Pupils switch a robot's functions with one lit button in its housing. We make 5,000 a year, and the button must show the colour of the lights on the circuit board behind it.

Heights are from the housing's base, y outward from its axis. The button is centred at z = 25.6.
- Housing wall: 2.2 mm thick; outer radius 41.0 at z = 22.5 and 42.8 at z = 30.
- Its window is a zigzag line 1.7 mm wide. Centreline, from the button's centre, seen from outside with x to the right: (−10.4, 0), (−3.6, 0), (−2.6, 7), (0, 7), (0, −7), (2.6, −7), (3.6, 0), (10.4, 0).
- Switch behind: a round stem, 3.5 mm across, tip at y = 35.95, with 0.25 mm travel at 3.5 N.

The button goes in from inside and must not come out through the window. A finger has to feel it.

Light has to travel from the board to the skin, so the button is a light guide in translucent white polycarbonate, injection moulded in one piece.

The raised line is 1.4 mm wide at its root and narrows outward with its draft. In the window it is about 1.3 mm wide, which leaves about 0.2 mm each side. It stands 1 mm proud of the skin: enough to feel, and more than the 0.35 mm stroke, so a full press does not sink it.

Behind the wall a curved flange, 26 × 17.4 mm and about 1.55 mm thick, follows the inside of the housing. It overlaps the window by at least 0.85 mm and keeps the button in.

On the back is a 6.4 mm round socket with a 3.8 mm bore, 2.5 mm deep. It slips over the switch's stem and centres the button there. A gap of 0.1 mm at the bottom keeps the switch from being pressed at rest.

The part in CadQuery (millimetres):

```python
"""Pulse button. A light guide, trapped between the wall and the switch: the pulse stands on a flange, and a socket behind it takes the stem."""

import math
import cadquery as cq

WALL = 2.2
RIB_DRAFT = 0.6
LEAD_IN = 0.4
LOWER_ROWS = ((0, 35, 35, 24.7, 24.7), (7.5, 36.3, 36.3, 25.7, 25.7), (15, 38.4, 38.4, 27.1, 27.1), (22.5, 41, 41, 29, 29),
              (30, 42.8, 42.8, 30.3, 30.3), (37.5, 42.8, 42.9, 30.3, 30.7), (45, 41, 41.4, 29.4, 30.7), (52.5, 37, 38, 27.6, 29.8),
              (60, 31.8, 33.6, 25, 28), (67.5, 25.8, 28.6, 22, 25.6), (75, 20.4, 24.1, 19.2, 23.1), (82, 19.1, 22.2, 18.3, 22))
SEAM_LAP = 1.3
SEAM_DRAFT = 1.6  # the neck's flat sides leave the seam with draft
FAR = 50  # a reach beyond every shell wall
PULSE = ((-10.4, 0), (-3.6, 0), (-2.6, 7), (0, 7), (0, -7), (2.6, -7), (3.6, 0), (10.4, 0))
PULSE_W = 1.4
PULSE_PROUD = 1
PULSE_ROOT = 35  # it starts behind the flange
BUTTON_FLANGE = (26, 17.4, 1.6)
BUTTON_SOCKET_D, BUTTON_SOCKET_H, STEM_GAP, STEM_PLAY = 6.4, 2.5, 0.1, 0.15
BOARD_Z = 20
BOARD_T = 1.6
BOARD_TOP = BOARD_Z + BOARD_T
FIN_KEY_Y = 29
TACT_AT = (0, -27.6)
TACT_H = 4
TACT_REACH = 8.35
TACT_D = 3.5
BUTTON_Z = BOARD_TOP + TACT_H
ACROSS = cq.Plane(origin=(0, 0, 0), xDir=(-1, 0, 0), normal=(0, 1, 0))  # looks along a half shell's pull; its y is the height


def slope(degrees):
    return math.tan(math.radians(degrees))


def turned(*profile):
    """A body of revolution about the button's axis from (radius, y) points."""
    return cq.Workplane("XY", origin=(0, 0, BUTTON_Z)).polyline(profile).close().revolve(360, (0, 0), (0, 1))


def post(d, root, tip, draft=RIB_DRAFT):
    """A drafted round post on the button's axis, d across at its tip."""
    return turned((0, root), (d / 2 + abs(tip - root) * slope(draft), root), (d / 2, tip), (0, tip))


def bore(d, floor, mouth):
    """A round hole on the button's axis, with a lead-in at its mouth."""
    lead = math.copysign(LEAD_IN, mouth - floor)
    return turned((0, floor), (d / 2, floor), (d / 2, mouth - lead), (d / 2 + 2 * LEAD_IN, mouth + lead), (0, mouth + lead))


def bow(start, end, lean):
    """The poles of a round arc that leaves its chord by lean (radians), as a cubic."""
    (x0, y0), (x1, y1) = start, end
    reach = 3 * math.cos(lean / 2) ** 2
    u, v = (x1 - x0) / reach, (y1 - y0) / reach
    c, s = math.cos(lean), math.sin(lean)
    return [start, (x0 + u * c + v * s, y0 - u * s + v * c), (x1 - u * c + v * s, y1 - u * s - v * c), end]


def inset_rows(rows, inset):
    """The rows of a surface that lies inset under the skin, and runs a little past both open ends."""
    moved = []
    for k, (z, a, b, x, y) in enumerate(rows):
        below, above = rows[max(k - 1, 0)], rows[min(k + 1, len(rows) - 1)]
        da, db, dx, dy = ((v - u) / (above[0] - below[0]) for u, v in zip(below[1:], above[1:]))
        side, crown = 2 * math.atan2(a - x, y), 2 * math.atan2(b - y, x)
        in_x = math.hypot(1, dx * math.cos(side) + dy * math.sin(side)) / (math.cos(side) + math.sin(side))
        in_y = math.hypot(1, dy * math.cos(crown) + dx * math.sin(crown)) / (math.cos(crown) + math.sin(crown))
        past = 0.2 * abs(inset) * ((k == len(rows) - 1) - (k == 0))
        moved.append((z + past, a - inset * math.hypot(1, da), b - inset * math.hypot(1, db), x - inset * in_x, y - inset * in_y))
    return moved


def bulb(rows, inset=0.0):
    """Half of the housing's outer form, or with an inset a surface under it: round at the base and square at the neck. It reaches a little past the seam between the halves, at y = 0."""
    lap = SEAM_LAP + 0.2 + 0.2 * abs(inset)
    sections = []
    for z, a, b, x, y in inset_rows(rows, inset):
        side = math.atan2(a - x, y + lap)
        side -= max(0, math.radians(SEAM_DRAFT) - side / 8)
        section = (
            cq.Workplane("XY", origin=(0, 0, z))
            .bezier(bow((a, -lap), (x, y), side))
            .bezier(bow((x, y), (-x, y), 2 * math.atan2(b - y, x)))
            .bezier(bow((-x, y), (-a, -lap), side))
            .close()
        )
        sections.append(section.val())
    return cq.Workplane(obj=cq.Solid.makeLoft(sections))


def pulse(width, draft=0.0):
    """The pulse line, width wide at its root, drawn along the pull."""
    line = cq.Workplane(ACROSS).workplane(offset=PULSE_ROOT)
    for (x0, z0), (x1, z1) in zip(PULSE, PULSE[1:]):
        line = (
            line.moveTo((x0 + x1) / 2, BUTTON_Z + (z0 + z1) / 2)
            .slot2D(math.hypot(x1 - x0, z1 - z0) + width, width, math.degrees(math.atan2(z1 - z0, x1 - x0)))
            .extrude(FAR - PULSE_ROOT, taper=draft)
        )
    return line


def button_outline():
    return (
        cq.Workplane(ACROSS)
        .workplane(offset=FIN_KEY_Y - 5)
        .moveTo(0, BUTTON_Z)
        .rect(*BUTTON_FLANGE[:2])
        .extrude(FAR)
        .edges("|Y")
        .fillet(5)
    )


floor = -TACT_AT[1] + TACT_REACH + STEM_GAP
mark = pulse(PULSE_W, RIB_DRAFT).intersect(bulb(LOWER_ROWS, -PULSE_PROUD))
socket = post(BUTTON_SOCKET_D, FAR, floor - BUTTON_SOCKET_H).intersect(bulb(LOWER_ROWS, WALL + 0.8))
button = (
    button_outline()
    .intersect(bulb(LOWER_ROWS, WALL + 0.05))
    .union(mark)
    .cut(bulb(LOWER_ROWS, WALL + BUTTON_FLANGE[2]))
    .union(socket)
    .cut(bore(TACT_D + 2 * STEM_PLAY, floor, floor - BUTTON_SOCKET_H))
)

result = button
```
